The arm's pneumatic logic lives in a folded steel box, 292 x 392 mm flat inside. I want all of it built and piped on the bench, then fitted in one go. The units, all on M4 screws that reach 5 mm past their bases:

- ten valves, 90 x 30, holes 76 apart;
- two regulators 50 square, one 66, a relief valve 44 and an air volume 56, each with two holes on a diagonal, 6 in from the edges;
- a distributor 30 x 110, with two holes on a diagonal, 20 x 98 apart.

Together they weigh 3.8 kg. Four M6 screws at 136 x 220 about the centre pass through the box into the turret's brackets. The box floor also has four 9 mm holes at 250 x 350 that must end up covered. 60 a year.

A single flat plate carries everything, so the valves can be screwed down and piped in the open. I choose 6 mm aluminium. The M4 screws get 5 mm of thread and still stop short of the box floor, and no nuts are needed behind. The plate weighs 1.6 kg, where steel would weigh nearly 5.

At 270 x 376 it clears the box's bends by 8 mm or more and still covers the four spare holes. The valves stand in two columns 96 apart, no closer than 34 mm from one to the next, which leaves 4 mm between bodies. The larger units fill the remaining side and top.

Laser cutting gives the outline, with 6 mm corners. The 32 M4 holes are then drilled and tapped, and four 6.6 holes take the M6 screws. Those screws hold plate and box together to the brackets. A 0.5 chamfer keeps the edges from cutting tubes.

The model, in CadQuery:

```python
"""Valve plate."""

import cadquery as cq

SADDLE_SCREW_X = 68
BOX_FEET = (-110, 110)
VALVE_SCREW_X = 38
VALVE_PLATE = (270, 376, 6)
PILOT_REGULATOR = 50
RELAY_REGULATOR = 66
MANIFOLD = (30, 110)
MEMORY = 56
PILOTS_AT, RELAY_AT, MANIFOLD_AT, MEMORY_AT = ((8, 78), (-88, 32)), (100, 20), (100, -100), (0, 20)  # the pilot regulators: lift, empty
VALVES_AT = ((-88, -50), (-88, -136), (8, -84), (-88, -170), (8, -50), (8, -170), (-88, -16), (8, 135), (8, -136), (-88, -84))
SAFETY_AT, SAFETY_VALVE = (RELAY_AT[0], 125), 44
METRIC = {3: (0.5, 2.5, 3.4, 5.5, 2.5, 5.5, 2.4), 4: (0.7, 3.3, 4.5, 7, 3, 7, 3.2), 5: (0.8, 4.2, 5.5, 8.5, 4, 8, 4.7), 6: (1, 5, 6.6, 10, 5, 10, 5.2),
          8: (1.25, 6.8, 9, 13, 6, 13, 6.8), 10: (1.5, 8.5, 11, 16, 8, 16, 8.4), 12: (1.75, 10.2, 13.5, 18, 10, 18, 10.8), 14: (2, 12, 15.5, 21, 12, 21, 12.8),
          16: (2, 14, 17.5, 24, 14, 24, 14.8), 20: (2.5, 17.5, 22, 30, 17, 30, 18)}
CLEAR = {d: row[2] for d, row in METRIC.items()}
EDGE = 0.5  # the chamfer round plates that are too large to tumble
SIDES = (-1, 1)


def regulator_screws(size):
    return [(s * (size / 2 - 6), s * (size / 2 - 6)) for s in SIDES]


VALVE_SCREWS = [(s * VALVE_SCREW_X, 0) for s in SIDES]
MANIFOLD_SCREWS = [(s * 10, s * (MANIFOLD[1] / 2 - 6)) for s in SIDES]
BOX_LONG_SCREWS = ([(x - v, y + u) for x, y in PILOTS_AT for u, v in regulator_screws(PILOT_REGULATOR)]
                   + [(MANIFOLD_AT[0] + u, MANIFOLD_AT[1] + v) for u, v in MANIFOLD_SCREWS]
                   + [(x + u, y + v) for (x, y), size in ((RELAY_AT, RELAY_REGULATOR), (SAFETY_AT, SAFETY_VALVE), (MEMORY_AT, MEMORY))
                      for u, v in regulator_screws(size)])
BOX_SHORT_SCREWS = [(x + u, y + v) for x, y in VALVES_AT for u, v in VALVE_SCREWS]
BOX_FIXINGS = [(s * SADDLE_SCREW_X, y) for y in BOX_FEET for s in SIDES]

plate = (
    cq.Workplane("XY")
    .box(*VALVE_PLATE, centered=(True, True, False))
    .edges("|Z").fillet(6)
    .faces("|Z").edges().chamfer(EDGE)
    .faces(">Z").workplane(origin=(0, 0, 0))
    .pushPoints(BOX_FIXINGS)
    .hole(CLEAR[6])
    .faces(">Z").workplane(origin=(0, 0, 0))
    .pushPoints(BOX_LONG_SCREWS + BOX_SHORT_SCREWS)
    .hole(4)  # M4
)

result = plate
```
